- A wooden spike runs through a lute's body and wedges by hand in the bottom wall. This part is the seat there, and it must outlast wood on wood.
- Datum: the floor of a round recess in the wall's outside, 20 mm across and about 1.5 mm deep. From it a 16 mm hole runs 14 mm inward to the throat of a funnel cut in the wood.
- The spike's end is a round taper of 1 in 10. It measures 12.85 mm at the datum, is thicker inward, and must bear just there.
- It arrives from inside, unseen, with a 12 mm tip leading.
- Loads: up to 300 N sideways, and 150 N pushing the part out of the wall.
- 300 a year.

Brass turned from bar keeps its size when the wood swells. The seat is only 5 mm long, from 12.6 to 13.1 mm, so the spike bears at one definite height. The pressure is 300 / (12.85 × 5) = 4.7 MPa.

Past the seat the bore opens to 15.4 mm, almost the full 16 mm of the body. It carries on the wood's funnel, and the tip meets hardly any ledge. The body reaches 12 mm into the hole, 2 mm short of the throat.

The spike pushes the liner outward, so the glue must hold it: 150 N on π × 16 × 12 = 600 mm² is 0.25 MPa. The 19 mm flange sets the depth when it is glued in. Its outer edge is rounded to 1.2 mm.

The model, in FreeCAD:

```python
"""Liner."""

import FreeCAD as App
import Part
from FreeCAD import Vector

BODY_Z = 130
RECESS_Z = 106.5
SEAT_GLUE = 0.02
EDGE = 0.3
SPIKE_TAPER = 1 / 10
SPIKE_LAND = 5
SEAT_D = 12.5
SLEEVE_L = 20
LINER_D = 16
LINER_L = 12
FLANGE_T = 2.5
FLANGE_RIM = 1.5
FLANGE_R = 1.2


def seat_radius(z):
    return (SEAT_D + SPIKE_TAPER * (z - SLEEVE_L)) / 2


LINER_Z = BODY_Z - RECESS_Z
LINER_BORE = [*[(seat_radius(LINER_Z - z), z) for z in (FLANGE_T, FLANGE_T - SPIKE_LAND)], (LINER_D / 2 - EDGE, -LINER_L)]
d = LINER_D
bore = LINER_BORE

rim, body = d / 2 + FLANGE_RIM, (d - SEAT_GLUE) / 2

profile = [*bore, (body, bore[-1][1]), (body, 0), (rim, 0), (rim, FLANGE_T)]
points = [Vector(r, 0, z) for r, z in profile]
face = Part.Face(Part.makePolygon([*points, points[0]]))
liner = face.revolve(Vector(0, 0, 0), Vector(0, 0, 1), 360)

rim_edges = [
    e
    for e in liner.Edges
    if isinstance(e.Curve, Part.Circle)
    and abs(e.Curve.Radius - rim) < 1e-6
    and abs(e.Curve.Center.z - FLANGE_T) < 1e-6
]
result = liner.makeFillet(FLANGE_R, rim_edges)
Part.show(result)
```
